Filtered air leaves the dust bin of a robot vacuum cleaner through a window in an upright bulkhead and enters the fan's intake duct, and the joint between the two has to be tight against 2,000 Pa of suction. With heights from the window's lower edge, the window is 36 mm wide and 7.4 mm high; the duct's square-cut end faces it with a rim 41 mm wide that runs from -1.9 to 17.8 mm, its wall 1.6 to 1.8 mm thick, and the bulkhead is flat behind all of it, up to 18 mm. Because the bulkhead leans, the gap to the rim grows from 1.35 mm at the bottom to 1.6 mm at the top; two screws hold the duct down but do not press it rearward, and 100,000 seals a year are needed.

Nothing pushes the duct against the bulkhead, so the seal must fill an uneven gap with little force. Soft foam does that; its cells must be mostly closed, as open ones would let the air through. At 2 mm thick it is squeezed by about a third at the bottom and a fifth at the top.

With foam of about 8 kPa at that squeeze, the 3.5 cm² ring pushes with 0.008 x 350 = 2.8 N at most, which the duct's screws hold without shifting.

The ring is 42.2 x 21 mm outside, with a 36 x 14.8 mm opening. Its 3.1 mm bands are nearly twice as wide as the duct's rim, so the foam may be glued on a little out of place and still seal against it. The opening is as wide as the window and reaches above it, so the foam does not narrow the air's way.

A flat ring without steps can be cut from the roll with a simple steel-rule die.

The model, in FreeCAD:

```python
"""Duct gasket, drawn flat: x runs across from the window's middle, y is the height, with the window's lower edge at y = 48, and z runs from the duct to the bulkhead."""

import FreeCAD as App
import Part
from FreeCAD import Vector

AIR_Y = 18
AIR_Z = (48, 55.4)
INTAKE_Z = (54.4, 65.8)


def slab(x0, x1, y0, y1, thickness, r, grow=0):
    box = Part.makeBox(x1 - x0 + 2 * grow, y1 - y0 + 2 * grow, thickness, Vector(x0 - grow, y0 - grow, 0))
    uprights = [e for e in box.Edges if e.BoundBox.ZLength > thickness / 2]
    return box.makeFillet(r, uprights)


GASKET_T = 2


def gasket(outline, *windows):
    """Soft foam, about 8 kPa when it is squeezed by 30 %."""
    foam = outline
    for window in windows:
        foam = foam.cut(window)
    return foam


mouth = (-AIR_Y, AIR_Y, AIR_Z[0], INTAKE_Z[1] - 3)

result = gasket(slab(*mouth, GASKET_T, r=2, grow=3.1), slab(*mouth, GASKET_T, r=1))
Part.show(result)
```
